Where a gearbox shaft ends inside the wall, something must close the bore against oil and dirt and keep the bearing in. The bore is 52 mm, and the bearing's outer ring, 15 mm wide, lies 5 mm below the machined outer face; the shaft ends level with it. Warm shafts grow, so the ring needs 0.2 mm of end float. Around each bore the wall has three M8 threads on a 35 mm radius, 120° apart. A spring inside can push the bearing outward with 0.5 kN. The joint is closed with liquid gasket, so the flange seats metal to metal. The machine is hosed down. Four bores per gearbox make 1,200 pieces a year.

The end float sets the one dimension that matters: a spigot 4.8 mm long stops 0.2 mm short of the ring. It is 51.9 mm across, so it also centres the cap in the bore. Inside, it is hollowed to 45 mm, so that only the outer ring can touch and the shaft's end turns free.

Cast iron, sand-cast and then turned, suits a simple disc at 1,200 a year; the spigot and sealing face come from one chucking, so they are square to each other.

The flange is 86 mm across and 8 mm thick, with three 9 mm holes. That leaves 3.5 mm of iron outside each hole. The 0.5 kN is only 170 N per screw, so the flange is sized for stiffness against the gasket, not strength. The centre is raised by 4 mm.

CAD program (OpenSCAD, mm):

```openscad
// Bearing cap.

$fn = 192;
eps = 0.01;

BEARING_W = 15;
END_FLOAT = 0.2;  // between each outer ring of the gearbox and its cap
CASE_FACE = 140;
BEARING_Y = 120;
CAP_D = 86;
CAP_T = 8;
CAP_BOLTS = circle_of(35, 3, 90);

SHAFT_END = BEARING_Y + BEARING_W;
SPIGOT = SHAFT_END + END_FLOAT - CASE_FACE;
SPIGOT_D = 51.9;
BORE_D = 45;
EDGE = 0.5;  // chamfer on the square edges

function circle_of(r, count, start = 0) =
    [for (k = [0 : count - 1]) let (a = start + 360 * k / count) r * [cos(a), sin(a)]];

// Holes along z.
module pierce(d, points, z0, z1) {
    for (at = points)
        translate([at.x, at.y, z0])
            cylinder(d = d, h = z1 - z0);
}

// The half section, with its square edges chamfered.
module half_section() {
    polygon([
        // spigot
        [BORE_D / 2 + EDGE, SPIGOT],
        [SPIGOT_D / 2 - EDGE, SPIGOT],
        [SPIGOT_D / 2, SPIGOT + EDGE],
        [SPIGOT_D / 2, 0],
        // flange
        [CAP_D / 2 - EDGE, 0],
        [CAP_D / 2, EDGE],
        [CAP_D / 2, CAP_T - EDGE],
        [CAP_D / 2 - EDGE, CAP_T],
        // raised centre
        [24, CAP_T],
        [21, CAP_T + 4],
        [0, CAP_T + 4],
        // recess inside the spigot
        [0, 0],
        [BORE_D / 2, 0],
        [BORE_D / 2, SPIGOT + EDGE]
    ]);
}

module bearing_cap() {
    difference() {
        rotate_extrude() half_section();
        pierce(9, CAP_BOLTS, -eps, CAP_T + eps);
    }
}

bearing_cap();
```
